This lid closes a robotic mower's electronics tub and carries its floating shell and controls. Datum: ground under the rear axle, x forward, z up, mm. 30,000 a year.

- Tub rim: z 130, corners with radius (304,±56,20), (258,±100,25), (-83,±100,18). Groove outside it 4 wide, floor z 125.3, with 3 mm foam cord to squeeze to 2.
- Tub bosses for 3.9 screws: (-64,±110), (44,±110), (115,±110), (180,±110), (240,±110), (290,±83), (314,±28), (-93,±42).
- Cutter unit inside: to z 187.5, x 86 to 203, y ±58. Its 12.4 spindle leaves at x 175 through a 12 x 2 O-ring.
- Four shell posts, 15 across, with an M4 thread in each foot, feet at z 133: (-46,±112), (210,±112). Shell may push the front with 123 N.
- Stop button: 6 mm trunnions at (-54,±34), z 181; springs from z 168 at (14,±29); 120 N at x 31. Sensed magnetically.
- Keypad board, z 191.4, x 51.5 to 117.5, y ±45; keys at (65/85/105,±36). Display at x 102, rain pins at (68,±6).
- Stop button's bezel, z 184.3, on 2.9 screws: (-50,±43), (30,±56).
- Inside, two wire coils to keep down, 12 across, tops at z 104: (258,±68). Buzzer under (-71,5).
- Shell's bump magnet, z 154.5, over (238,-36), sensed from inside.
- Sun, IP24, pressure equalised.

The lid sees sun through the shell's openings and must stay tight, so I mould it in ASA with 3 mm walls, 2.5 mm at the keypad's pod, parted under the flange.

The height follows what lies beneath. A dome rises to z 191 over the cutter unit, drops to 168 behind x 42 for the stop button, and carries a pod to 203 over the keypad. The dome's drafted sides also take the shell's push.

A tongue enters the tub's groove to z 127.3 and leaves the cord 2 mm. At about 0.2 N/mm round some 1,115 mm that is 223 N, or 14 N for each of 16 screws.

The spindle's O-ring sits in a 15.7 mm seat: (15.7 - 12.4) / 2 = 1.65 mm for a 2 mm cord. The magnet works through the closed wall, so the stop button needs no hole. Each post stands on a gusseted shelf, in a flared cup that finds its foot as the shell comes down. A small vent opening takes a membrane.

CAD program (FreeCAD, mm):

```python
"""Lid."""

import math
import FreeCAD as App
import Part
from FreeCAD import Vector

KNOB_X = 175
STOP_X, STOP_Z, STOP_SWING, TRUNNION_R = -54, 181, 6, 3  # hinge of the stop button, well behind its face
WALL, SKIN = 3, 2.5  # the lid's wall; that of its keypad pod
DRAFT = 1.5
PILOT, CLEAR, BOSS = 3.1, 4.3, 8  # for 3.9 thread-forming screws
SMALL_PILOT = 2.3
SMALL_BOSS = 6
POSTS = [(-46, 112), (210, 112)]
POST_D = 15
BUTTON_X, BUTTON_Y = (-28, 32), 41
BUTTON_SPRING = (14, 29)
BUTTON_ARM = (30, 3.2)
BEZEL_Z = STOP_Z + TRUNNION_R + 0.3
BEZEL_SCREWS = [(-50, 43), (30, 56)]
STOP_MAGNET = (17, 0, 180.5)
BUMP_MAGNET = (238, -36, 154.5)
NOSE_FLOOR_Z = 85
RIM_Z = 130
LID_Z = 145
TUB_PLAN = [(304, 56, 20), (258, 100, 25), (-83, 100, 18)]
GROOVE_W, GROOVE_Z, CORD_D, CORD_SQUEEZE, RIM_LIP = 4, 125.3, 3, 1, 2.2  # the sponge cord presses with 0.2 N a mm
RIM_SCREWS = [(-64, 110), (44, 110), (115, 110), (180, 110), (240, 110), (290, 83), (314, 28), (-93, 42)]
BOARD_T = 1.6
COIL_AT = (258, 68)
COIL_H = 16
DOME_PLAN, DOME_Z, PLINTH_X, PLINTH_Z = [(212, 66, 26), (-62, 66, 12)], 191, 42, 168  # behind PLINTH_X the dome is lower, and carries the stop button
POD_X, POD_Y, POD_Z, TOWER_D = (47, 122), 50, 203, 19.5
RAIN_PIN = (68, 6)
KEY_X = (65, 85, 105)
KEY_Y = 36
KEY_D = 11
KEY_SCREWS = [(57, 21), (112, 21)]
KEY_BOARD_Z = 191.4
DISPLAY_X, DISPLAY_WINDOW, PANE = 102, (15, 26), (21, 32, 1)
HALL_PITCH = 36
HALL_DROP = 6.8
VENT_AT, VENT_D, VENT_TOP = (-71, 5), 13, LID_Z + 1.5  # over the buzzer; lets out the air that the bellows and the sun displace
POST_Z, POST_PAD = RIM_Z + WALL, (10.5, 9.4)  # POST_PAD: half length, and reach beyond the post's middle
GLAND_D, GLAND_Z, LEAD_IN = 15.7, (193.4, 196.5), (0.4, 1.1)  # floor and mouth of the seat of the spindle's O-ring; its 20 degree lead-ins, ISO 3601-2
SPINDLE_D = 12.4


def slope(degrees):
    return math.tan(math.radians(degrees))


def both(half):
    """Points or corners of the left side, followed by their mirror images on the right."""
    return [*half, *((p[0], -p[1], *p[2:]) for p in reversed(half) if p[1])]


def oblong(x0, x1, y0, y1, radius=0):
    return [(x1, y0, radius), (x1, y1, radius), (x0, y1, radius), (x0, y0, radius)]


def outline(corners, inset=0.0, z=0.0):
    """A level wire through anticlockwise corners (x, y, radius), drawn in by inset."""
    points, turns = [Vector(x, y, z) for x, y, _ in corners], []
    for k, (_, _, radius) in enumerate(corners):
        come = (points[k] - points[k - 1]).normalize()
        go = (points[(k + 1) % len(points)] - points[k]).normalize()
        angle = math.atan2(come.cross(go).z, come.dot(go))
        inward = Vector(-come.y - go.y, come.x + go.x, 0).normalize()
        corner = points[k] + inward * (inset / math.cos(angle / 2))
        r = math.copysign(max(radius - math.copysign(1, angle) * inset, 0.4), angle) if radius else 0
        reach = r * math.tan(angle / 2)
        turns.append((corner - come * reach, corner + inward * (r / math.cos(angle / 2) - r), corner + go * reach))
    edges = []
    for turn, after in zip(turns, turns[1:] + turns[:1]):
        if (turn[0] - turn[2]).Length > 1e-6:
            edges.append(Part.Arc(*turn).toShape())
        edges.append(Part.LineSegment(turn[2], after[0]).toShape())
    return Part.Wire(edges)


def tapered(corners, *levels):
    """A solid through one outline at levels (height, inset)."""
    return Part.makeLoft([outline(corners, inset, z) for z, inset in sorted(levels, key=lambda level: level[0])], True, True)


def drafted(corners, wide, narrow, inset=0.0, draft=DRAFT):
    """The outline at height wide, drawn in by its draft toward height narrow."""
    return tapered(corners, (wide, inset), (narrow, inset + abs(narrow - wide) * slope(draft)))


def aimed(body, x, y, run):
    """A body moved to x, y, with its x axis turned along run."""
    angle = math.degrees(math.atan2(run.y, run.x))
    return body.rotated(Vector(0, 0, 0), Vector(0, 0, 1), angle).translated(Vector(x, y, 0))


def turned(profile, x=0.0, y=0.0):
    """A solid of revolution through points (radius, z), upright at x, y."""
    face = Part.Face(Part.makePolygon([Vector(r, 0, z) for r, z in [*profile, profile[0]]]))
    return face.revolve(Vector(0, 0, 0), Vector(0, 0, 1), 360).translated(Vector(x, y, 0))


def peg(x, y, root, tip, d, draft=1.0):
    """An upright boss or core pin, d across at its tip."""
    return turned([(0, root), (d / 2 + abs(tip - root) * slope(draft), root), (d / 2, tip), (0, tip)], x, y)


def pin(x, y, z0, z1, d):
    return Part.makeCylinder(d / 2, abs(z1 - z0), Vector(x, y, min(z0, z1)))


def pilot(x, y, mouth, end, d=PILOT):
    """The drafted hole for a thread-forming screw, d across 5 mm in."""
    return peg(x, y, mouth, end, d - 2 * (abs(end - mouth) - 5) * slope(0.55), 0.55)


def sideways(corners, y0, y1):
    """A side view with anticlockwise corners (x, z, radius), from y0 to y1."""
    face = Part.Face(outline(corners)).rotated(Vector(0, 0, 0), Vector(1, 0, 0), 90)
    return face.translated(Vector(0, y0, 0)).extrude(Vector(0, y1 - y0, 0))


def rib(start, end, root, tip, thick=1.6):
    """An upright rib between two points of the plan, thick at its tip."""
    run = Vector(*end) - Vector(*start)
    grow = -abs(tip - root) * slope(0.6)
    return aimed(tapered(oblong(0, run.Length, -thick / 2, thick / 2), (root, grow), (tip, 0)), *start, run)


def rounded(body, radius, where):
    """A body whose sharp edges are rounded, where their middle passes the test. A moulding's inside corners take half its wall."""
    edges = []
    for edge in body.Edges:
        middle = edge.valueAt(sum(edge.ParameterRange) / 2)
        if where(middle):
            normals = [face.normalAt(*face.Surface.parameter(middle)) for face in body.ancestorsOfType(edge, Part.Face)]
            if normals[0].getAngle(normals[-1]) > math.radians(15):
                edges.append(edge)
    return body.makeFillet(radius, edges)


HALL_BOARDS = [
    App.Placement(Vector(*STOP_MAGNET[:2], PLINTH_Z - HALL_DROP), App.Rotation()),
    App.Placement(Vector(*BUMP_MAGNET[:2], LID_Z - HALL_DROP), App.Rotation(Vector(0, 0, 1), 90)),
]


def ring(corners, *levels):
    """A band round a plan, at levels (height, inner offset, outer offset)."""
    return tapered(corners, *[(z, -outer) for z, _, outer in levels]).cut(tapered(corners, *[(z, -inner) for z, inner, _ in levels]))


def rim_ear(x, y, *levels):
    """The web that ties a rim screw's boss to the wall."""
    inward = Vector(min(max(x, -65), 250) - x, min(max(y, -52), 52) - y, 0) if abs(x - 290) < 1 or abs(y) < 52 else Vector(0, -y, 0)
    return aimed(tapered(oblong(0, 5.5, -1.3, 1.3), *levels), x, y, inward)


def lid_body(inset):
    """The lid as one solid, drawn in by inset; inner bodies run out below."""
    tub = tapered(both(TUB_PLAN), (RIM_Z - inset, inset), (LID_Z - 3 - inset * 0.4, inset + 0.4), (LID_Z - inset, 3.4 + inset * 0.4))
    dome = tapered(both(DOME_PLAN), (LID_Z - 5, inset - 5 * slope(2)), (DOME_Z - inset, inset + (DOME_Z - inset - LID_Z) * slope(2)))
    dome = dome.cut(drafted(oblong(-100, PLINTH_X + 2 + inset, -100, 100), DOME_Z + 1, PLINTH_Z - inset, draft=2))
    pod = drafted(oblong(*POD_X, -POD_Y, POD_Y, 8), DOME_Z - 5, POD_Z - inset * SKIN / WALL, inset * SKIN / WALL, 1)
    return tub.fuse(dome).fuse(pod).removeSplitter()


def on_dome(point):
    (front, y, _), (rear, _, _) = DOME_PLAN
    return rear - 1 < point.x < front + 1 and abs(point.y) < y + 1 and point.z > RIM_Z


def hall_screws():
    return [tuple(board.multVec(Vector(0, side * HALL_PITCH / 2, 0))) for board in HALL_BOARDS for side in (1, -1)]


def post_pad(x, y):
    """A shelf on the lid's flange, with a flared cup that finds the post's foot as the shell is lowered, and a gusset on each side."""
    (half, reach), wall, r, brim = POST_PAD, TUB_PLAN[1][1] - y - 1, POST_D / 2, POST_Z + 3.2
    shelf = drafted(oblong(-half, half, wall, reach, 2), RIM_Z, POST_Z)
    cup = turned([(r + 0.1, POST_Z), (r + 1.7, POST_Z), (r + 1.6, brim), (r + 0.7, brim), (r + 0.2, brim - 0.9)])
    slant = sideways([(wall, RIM_Z, 0), (0, RIM_Z, 0), (0, brim - 0.2, 0), (wall, LID_Z - 3, 0)], -half, half)
    slant = slant.rotated(Vector(0, 0, 0), Vector(0, 0, 1), 90)
    gussets = [rib((side * (half - 1.3), wall), (side * (half - 1.3), reach), POST_Z - 1, LID_Z, 1.6).common(slant) for side in (1, -1)]
    return shelf.fuse(cup).fuse(gussets).removeSplitter().translated(Vector(x, y, 0))


plan, deck, roof = both(TUB_PLAN), LID_Z - WALL, POD_Z - SKIN
outer = rounded(lid_body(0), WALL / 2, lambda p: on_dome(p) and p.z < POD_Z - 1)
flange = ring(plan, (RIM_Z, -1.5, GROOVE_W + RIM_LIP), (RIM_Z + WALL, -1.5, GROOVE_W + RIM_LIP - 0.1))
# the flange is rounded at its root
lid = rounded(
    outer.fuse(flange).removeSplitter(),
    WALL / 2,
    lambda p: abs(p.z - RIM_Z - WALL) < 0.01 and outer.distToShape(Part.Vertex(p))[0] < 0.01,
)
lid = lid.cut(rounded(lid_body(WALL), 1.2, on_dome))  # the most that fits behind the keypad's pod

# the tongue that presses the cord, and screw ears
lid = lid.fuse(ring(plan, (GROOVE_Z + CORD_D - CORD_SQUEEZE, 0.9, GROOVE_W - 0.9), (RIM_Z + 1, 0.75, GROOVE_W - 0.75)))
ears = []
for x, y in both(RIM_SCREWS):
    ears += [peg(x, y, RIM_Z, RIM_Z + WALL, BOSS + 1), rim_ear(x, y, (RIM_Z, -2.2), (RIM_Z + WALL, -2.1))]
lid = lid.fuse(ears).removeSplitter()
lid = lid.fuse([rib((x, side * 64.5), (x, side * 98), deck + 1, deck - 5) for x in (-44, -8) for side in (1, -1)])
pads = []
for x, y in POSTS:
    pad = post_pad(x, y)
    pads += [pad, pad.rotated(Vector(x, 0, 0), Vector(0, 0, 1), 180)]
lid = lid.fuse(pads).removeSplitter()

# the stop button's cradles, spring seats, lower stop and bezel bosses, over a rib
r, cradle, stop, root = TRUNNION_R, BUTTON_ARM[0] + BUTTON_ARM[1] / 2 + 1.8, BUTTON_X[1] - 1, PLINTH_Z - 1
slot = sideways([(STOP_X + r + 0.15, STOP_Z - r, r), (STOP_X + r + 0.4, STOP_Z + 4, 0), (STOP_X - r - 0.4, STOP_Z + 4, 0), (STOP_X - r - 0.15, STOP_Z - r, r)], -60, 60)
seats = [rib((STOP_X - 6.5, y), (STOP_X + 6.5, y), root, BEZEL_Z, 2.6).cut(slot) for y in (cradle, -cradle)]
seats += [peg(x, y, root, PLINTH_Z + 5, 7.8).cut(peg(x, y, PLINTH_Z + 6, PLINTH_Z, 4.5)) for x, y in both([BUTTON_SPRING])]
seats += [rib((stop, 8 - BUTTON_Y), (stop, BUTTON_Y - 8), root, STOP_Z - (stop + 1 - STOP_X) * slope(STOP_SWING), 2)]
seats += [peg(x, y, root, BEZEL_Z, SMALL_BOSS) for x, y in both(BEZEL_SCREWS)]
lid = lid.fuse(seats)
lid = lid.fuse(rib((0, -63.5), (0, 63.5), root, PLINTH_Z - 11, 1.8))

# bosses for the boards
bosses = [peg(x, y, z + HALL_DROP - 2, tip, SMALL_BOSS) for x, y, z in hall_screws() for tip in (z + BOARD_T, z + 11.6)]
(x, y), coil_top = COIL_AT, NOSE_FLOOR_Z + WALL + COIL_H + 0.3
for side in (1, -1):  # T-shaped legs that keep the wire coils down
    bosses += [rib((x, side * (y + 2.5)), (x, side * (y + 13)), deck + 1, coil_top), rib((x - 5, side * (y + 13)), (x + 5, side * (y + 13)), deck + 1, coil_top)]
bosses += [peg(x, y, roof + 1, KEY_BOARD_Z + BOARD_T, SMALL_BOSS) for x, y in both(KEY_SCREWS)]
bosses += [peg(x, y, roof + 1, roof - 3.5, 7.5) for x, y in both([RAIN_PIN])]
bosses += [peg(KNOB_X, 0, DOME_Z - 1, GLAND_Z[1], TOWER_D), peg(*VENT_AT, LID_Z - 1, VENT_TOP, VENT_D + 1)]
lid = lid.fuse(bosses).removeSplitter()

holes = [pin(x, y, RIM_Z, RIM_Z + WALL, CLEAR) for x, y in both(RIM_SCREWS + POSTS)]
holes += [pilot(x, y, BEZEL_Z, PLINTH_Z, SMALL_PILOT) for x, y in both(BEZEL_SCREWS)]
holes += [pin(x, y, z, z + 10.1, SMALL_PILOT) for x, y, z in hall_screws()]
holes += [pin(x, y, KEY_BOARD_Z, roof + 1, SMALL_PILOT) for x, y in both(KEY_SCREWS)]
holes += [pin(x, y, roof - 4, POD_Z, 3.1) for x, y in both([RAIN_PIN])]
holes += [pin(x, side * KEY_Y, roof, POD_Z, KEY_D + 0.6) for x in KEY_X for side in (1, -1)]
holes += [peg(*VENT_AT, deck - 1, VENT_TOP, VENT_D - 5), pin(*VENT_AT, deck, deck + 1.5, VENT_D - 2), peg(KNOB_X, 0, DOME_Z - WALL - 1, GLAND_Z[1], SPINDLE_D + 0.7, 0.6)]
gland, (floor, mouth), (ease, long) = GLAND_D / 2, GLAND_Z, LEAD_IN
holes += [turned([(0, floor), (gland, floor), (gland, mouth - long), (gland + ease, mouth), (0, mouth)], KNOB_X)]
lid = lid.cut(holes)

# the display's window and the rebate for its pane
for width, height, radius, depth in ((*DISPLAY_WINDOW, 1, SKIN), (PANE[0] + 0.4, PANE[1] + 0.4, 2.2, PANE[2])):
    corners = oblong(DISPLAY_X - width / 2, DISPLAY_X + width / 2, -height / 2, height / 2, radius)
    lid = lid.cut(Part.Face(outline(corners, z=POD_Z)).extrude(Vector(0, 0, -depth)))

result = lid.removeSplitter()
Part.show(result)
```
